- Body of the middle suction pad on a vacuum lifter for stone slabs, steered by hand. 300 a year.
- Datum: free face of the seal, pad centre; x along the beam, z up.
- Seal: foam ring 422 x 202 outside, corners R46, 14 wide, 12 thick.
- Two rubber strips, 340 x 25 x 5, along x at y = ±20.5. The slab bears on them at z = 3.
- Above: a steel base 208 x 108 x 10 sits at z = 20. Four M10 bolts on 178 x 82 reach 9 mm below it.
- Hose union G1/4 at x = 122, y = -70, with a filter screen 20 x 2 beneath.
- Neighbouring pads come to x = ±220.
- Vacuum up to 80 kPa in work, and 64 when the alarm sounds: 4.3 kN of grip. The base pulls with 1.4 kN, 2.5 at proof. With the slab upright, 0.6 kN slides along y.
- Wet, abrasive slurry.

The plate must be airtight, flat and light. A full block of 430 x 210 x 15 weighs 3.7 kg in aluminium and 10.6 in steel, so I mill it from 6061-T6, which also stands the wet uncoated.

The bolts set the thickness. Their holes are blind, milled to a flat floor 13.6 deep in 15, so none opens into the vacuum, as it would under a drill's point, 2.5 longer, and the 11.3 mm of thread takes the bolts' 9. Bending asks less: 80 kPa on the 108 mm beyond the bolts gives at most 20 N/mm² in the 12 mm left over the strips.

The seal lies in a groove 7 deep, 4 mm in from the edge, and stands 5 below the plate. The outer rim is 12 thick.

Pockets 3 deep hold the strips, which stand out 2 and stop the slab before it meets metal. Their long walls take the upright slab's 0.6 kN: 0.3 N/mm² on 2 x 340 x 3 mm.

The G1/4 port lies outside the steel base, where a spanner reaches it. The upper edge is rounded to 5.

CAD program (build123d, mm):

```python
"""Centre pad plate. The origin is on its upper face, 20 above the free face of the seal."""

from functools import cache
from build123d import *

RIGHT = (1, 0, 0)
BACK = (0, 1, 0)
UP = (0, 0, 1)
DOWN = (0, 0, -1)
SIDES = (-1, 1)
CUT = Mode.SUBTRACT
M10 = (10, 1.5)
G14 = (13.16, 1.337)
PAD_T = 15
PAD_TOP = 20
PAD_EDGE = 5
CENTRE_W, CENTRE_L, CENTRE_R, CENTRE_RIM = 430, 210, 50, 12
SEAL_W = 14
SEAL_INSET = 4
CENTRE_SEAL_T = 12
CENTRE_PORT = (122, -70)
SCREEN_D, SCREEN_T = 20, 2
STRIP_L = 340
STRIP_W = 25
STRIP_R = 10
STRIP_POCKET = 3
CENTRE_STRIP_Y = 20.5
PAD_THREAD, PAD_DRILL = 11.3, 13.6  # blind and flat-bottomed, so that no bolt reaches the vacuum; its 9 of thread strip at about 30 kN, and it takes 25 N m
CENTRE_BOLTS = (178, 82)


def corners(pitch, centre=(0, 0)):
    return [(centre[0] + a * pitch[0] / 2, centre[1] + b * pitch[1] / 2) for a in SIDES for b in SIDES]


def seat(at, way, across=None):
    """A place whose z points along way."""
    return Plane(at, x_dir=across or (BACK if way[0] else RIGHT), z_dir=way).location


def rounded(width, height, radius, wall=0, at=(0, 0)):
    """A rounded rectangle; with a wall, the section of a tube."""
    with BuildSketch(mode=Mode.PRIVATE) as face:
        with Locations(at):
            RectangleRounded(width, height, radius)
            if wall:
                RectangleRounded(width - 2 * wall, height - 2 * wall, radius - wall, mode=CUT)
    return face.sketch


def prism(face, start, end, plane=Plane.XY, mode=Mode.ADD):
    extrude(plane.offset(start) * face, end - start, dir=plane.z_dir, mode=mode)


def boss(at, way, diameter, length, mode=Mode.ADD):
    with Locations(seat(at, way)):
        Cylinder(diameter / 2, length, align=(Align.CENTER, Align.CENTER, Align.MIN), mode=mode)


def drill(at, way, diameter, depth):
    boss(at, way, diameter, depth, CUT)


def core_of(thread):
    return round(thread[0] - thread[1], 1)


def seal_path(width, length, radius):
    return rounded(width - 2 * SEAL_INSET, length - 2 * SEAL_INSET, radius - SEAL_INSET, SEAL_W)


CENTRE_STRIPS = [((0, s * CENTRE_STRIP_Y), (STRIP_L, STRIP_W)) for s in SIDES]


def pad_holes(bolts, port, strips):
    for x, y in corners(bolts):
        drill((x, y, 0), DOWN, core_of(M10), PAD_DRILL)
        drill((x, y, 0), DOWN, M10[0], PAD_THREAD)
    drill((*port, 0), DOWN, G14[0], PAD_T)
    drill((*port, -PAD_T), UP, SCREEN_D, SCREEN_T)
    for at, size in strips:
        prism(rounded(*size, STRIP_R, at=at), -PAD_T, STRIP_POCKET - PAD_T, mode=CUT)


@cache
def make_centre_pad_plate():
    with BuildPart() as part:
        prism(rounded(CENTRE_W, CENTRE_L, CENTRE_R), -PAD_T, 0)
        fillet(part.edges().group_by(Axis.Z)[-1], PAD_EDGE)
        prism(rounded(CENTRE_W + 2, CENTRE_L + 2, CENTRE_R + 1, SEAL_W), -PAD_T, -CENTRE_RIM, mode=CUT)
        prism(seal_path(CENTRE_W, CENTRE_L, CENTRE_R), -PAD_T, CENTRE_SEAL_T - PAD_TOP, mode=CUT)
        pad_holes(CENTRE_BOLTS, CENTRE_PORT, CENTRE_STRIPS)
    return part.part


result = make_centre_pad_plate()
```
